In a robot joint, this piece carries the next link on the output bearing and hands it the torque. Datum: the joint's axis and the bearing's front face, z toward the link. The bearing's turning inner ring has a 55 mm bore, reaches radius 42 and has eight M5 threads at radius 32.5; its outer ring stands still. A torque-measuring disc of 103 mm, 8 mm thick, seats at z = 10 with eight M5 screws and two 5 mm dowels at radius 47. Its four windows, from radius 26.5 to 42 between 10 mm spokes, two of them in line with the dowels, make room for the heads of the bearing's screws. Its 52 mm hub passes back through the middle, with an O-ring at z = 5.5. A lip seal for 114 mm lies at z = 2.5 to 6.5. The link's 118 mm bore runs from z = 8 to 23, with twelve radial M5 screws at z = 15.5. A 3 mm dowel at radius 55.25, in line with a 5 mm one, clocks the link on the piece's end face at z = 23. The drive gives 333 N m and the brake holds 480 N m. Make 1,800 a year.

Nearly every surface is round and shares one axis, so the piece is turned and then drilled. 7075-T6 gives strong threads at low mass, and hard anodising makes the 114 mm land fit for the lip seal.

- **On the bearing:** a 3 mm spigot centres the flange with a light press. A boss of radius 41 touches only the inner ring, and the web outside it stands 1 mm clear of the fixed outer ring.
- **Torque in:** eight M5 at about 6.5 kN and friction of 0.15 hold 8 × 6.5 × 0.15 × 47 = 367 N m. That covers the drive but not the brake, so the two dowels help.
- **Torque out:** the rim is about 7.3 mm thick for the radial threads. Each screw carries 480 / 0.059 / 12 = 680 N.
- **Pilot:** only 2.5 mm of the rim's bore centres the measuring disc; the rest is relieved, so the disc slides in easily as far as the pilot. There it is a light press, 0.02 mm on the diameter, and the screws draw it home.
- **Hub:** the 52.4 mm bore is the O-ring's sealing face.

The model, in CadQuery:

```python
"""Large output flange. Here z = 0 lies 7 mm in front of the bearing's face and +z points away from the link, so the brief's z is 7 minus this one."""

import math
import cadquery as cq

FIT = 0.03
NIP = 0.01  # interference on the radius of the gear's aluminium pilots, n6 in H6, gauged; the screws draw them home
LEAD_IN = 0.5
CLEAR = {5: 5.5}
NECK_SEAT = -16
NECK_SCREW_Z = -8.5
DOWEL = 3
DOWEL_IN = 5
SENSOR_SEAT, WEB_RELIEF, HUB_GAP, SPIGOT = -3, 1, 0.2, 3
RIM_PILOT, RIM_RELIEF = 2.5, 0.15  # the flange centres the sensor over this length only

flange_r, rim_r, window_r = 59, 51.5, 42
output_seal_bore, boss_od = 114, 52
roller_bore, roller_z, roller_pitch = 55, 7, 85
neck_m, neck_n, neck_start = 5, 12, 15  # thread, count, first angle
inner = (32.5, 8, 22.5)  # circle's radius, count, first angle
inner_m = 5
rim_screws = (47, 8, 22.5)
rim_m = 5
rim_pins = (47, 2, 0)  # with the screws they carry the braking torque
pin_d = 5
dowel_r = (flange_r + rim_r) / 2


def chamfered(points):
    """(r, z) corners of a section; a third number chamfers that corner."""
    out = []
    for before, p, after in zip(points[-1:] + points[:-1], points, points[1:] + points[:1]):
        if len(p) == 2:
            out.append(p)
            continue
        for q in (before, after):
            f = p[2] / math.dist(p[:2], q[:2])
            out.append((p[0] + (q[0] - p[0]) * f, p[1] + (q[1] - p[1]) * f))
    return out


def output_flange_section():
    """Sits on the roller bearing's inner ring and enters the next link's neck."""
    rim, land, bore = flange_r - FIT, output_seal_bore / 2, boss_od / 2 + HUB_GAP
    spigot, z = roller_bore / 2 + NIP, roller_z
    boss, mouth = roller_pitch / 2 - 1.5, rim_r + RIM_RELIEF
    return [
        (mouth, NECK_SEAT, 0.3),
        (rim, NECK_SEAT, LEAD_IN),
        (rim, -0.5),
        (land, -0.5),
        (land, z - 1, LEAD_IN),
        (boss, z - 1),
        (boss, z),
        (spigot, z),
        (spigot, z + SPIGOT, 0.3),
        (bore, z + SPIGOT),
        (bore, SENSOR_SEAT + WEB_RELIEF, LEAD_IN),
        (window_r, SENSOR_SEAT + WEB_RELIEF),
        (window_r, SENSOR_SEAT),
        (rim_r, SENSOR_SEAT),
        (rim_r, SENSOR_SEAT - RIM_PILOT),
        (mouth, SENSOR_SEAT - RIM_PILOT - RIM_RELIEF),
    ]


def drills(circle, d):
    """Drills on a bolt circle, through the web."""
    r, n, start = circle
    return (
        cq.Workplane("XY", origin=(0, 0, roller_z))
        .polarArray(r, start, 360, n)
        .circle(d / 2)
        .extrude(SENSOR_SEAT - roller_z)
    )


flange = (
    cq.Workplane("XZ")
    .polyline(chamfered(output_flange_section()))
    .close()
    .revolve(360, (0, 0, 0), (0, 1, 0))
    .cut(drills(inner, CLEAR[inner_m]))
    .cut(drills(rim_screws, rim_m))
    .cut(drills(rim_pins, pin_d))
)

neck_drill = (
    cq.Workplane("YZ", origin=(flange_r, 0, NECK_SCREW_Z))
    .circle(neck_m / 2)
    .extrude(-(flange_r - rim_r + 1))
)
for k in range(neck_n):
    flange = flange.cut(neck_drill.rotate((0, 0, 0), (0, 0, 1), neck_start + 360 * k / neck_n))

dowel_drill = (
    cq.Workplane("XY", origin=(dowel_r, 0, NECK_SEAT))
    .circle(DOWEL / 2)
    .extrude(DOWEL_IN + 1.5)
)

result = flange.cut(dowel_drill)
```
